Please design the ring at the foot of a vacuum bell jar, which seals the jar to its baseplate. Datum: the jar's axis and the top of the baseplate.

The jar's shell is 304L, 480 mm outside with a 3 mm wall, and its lower edge ends 47 mm above the baseplate. The baseplate is flat out to a radius of 260 mm. Two upright guide tabs stand at a radius of 261 mm, and the jar must sink freely between them. The seal is an O-ring of 485 mm bore and 5.3 mm cord. It has to stay in the ring when the jar is lifted.

At first only the jar's weight, 452 N, closes the joint. Under vacuum the air presses it down with 19 kN. The inside sees 1e-6 mbar and glow discharge, and is wiped with alcohol. 30 a year.

The jar's weight gives the O-ring only 452 ÷ (π × 490) = 0.29 N per mm to start sealing, so the face must be truly flat. I turn the flange from a rolled 304L ring, leave stock on its face, and cut face and groove after it is welded to the shell.

The groove is a dovetail, 4.1 mm deep, which keeps the ring in when the jar lifts and squeezes it by 23%. The lands on both sides of it are the metal stop. They share the 19 kN over some 16,300 mm², about 1.2 MPa.

Sharp edges at the groove's mouth would stand 4.6 mm apart, and could nick the 5.3 mm cord as it is pressed in. I round both to 0.25 mm. The mouth is then 4.9 mm wide, 0.4 mm less than the cord, and still holds it.

Outside a radius of 253 mm the rim stands 2 mm clear of the baseplate, so only the lands by the seal touch. The rim ends at 259 mm, 2 mm inside the guide tabs. Above it the section tapers to the shell's own 3 mm wall, with a small bevel for the weld.

The part in build123d (millimetres):

```python
"""Jar flange. The land beside the groove is the seal's metal stop; the rim stands 2 clear of the baseplate."""

from build123d import *

JAR_R = 240
JAR_WALL = 3
PLATE_R = 261
PLATE_Z0 = 1116
PLATE_T = 28
PLATE_Z = PLATE_Z0 + PLATE_T
SHELL_Z0 = 1191
JAR_SEAL = (485, 5.3)
MOUTH_EDGE = 0.25  # radius at the groove's mouth, over which the cord is pressed in
ADD = Mode.ADD
CUT = Mode.SUBTRACT


def outline(points, plane=Plane.XY, r=0):
    with BuildSketch(plane) as sketch:
        Polygon(*points, align=None)
        if r:
            fillet(sketch.vertices(), r)
    return sketch.sketch


def turn(profile, place=Location(), mode=ADD):
    """Revolves (r, z) points about the z axis of place."""
    plane = Plane(place)
    revolve(outline(profile, Plane(place * Plane.XZ.location)), Axis(plane.origin, plane.z_dir), mode=mode)


def dovetail(seal):
    """Section of a groove that keeps its O-ring in a downward face at z = 0 when that lifts off its seat."""
    bore, cord = seal
    flank = [(0.43, 0), (0.75, 0.6), (0.75, 0.7), (0.68, 0.77)]
    return [((bore + cord) / 2 + s * u * cord, v * cord) for s in (1, -1) for u, v in flank[::s]]


FLANGE_H, FLANGE_R = SHELL_Z0 - PLATE_Z, PLATE_R - 2  # the rim sinks freely between the guide tabs
FLANGE_OUTSIDE = [(PLATE_R - 8, 0), (PLATE_R - 8, 2), (FLANGE_R, 2), (FLANGE_R, 21), (JAR_R, 36), (JAR_R, FLANGE_H - 1.5), (JAR_R - 1, FLANGE_H)]

with BuildPart() as part:
    turn([(JAR_R - JAR_WALL, 0), *FLANGE_OUTSIDE, (JAR_R - JAR_WALL, FLANGE_H)])
    turn(dovetail(JAR_SEAL), mode=CUT)
    face_edges = part.edges().filter_by(GeomType.CIRCLE).group_by(Axis.Z)[0].sort_by(SortBy.RADIUS)
    fillet(face_edges[1:3], MOUTH_EDGE)  # the middle two of the face's four edges are the groove's

result = part.part
```
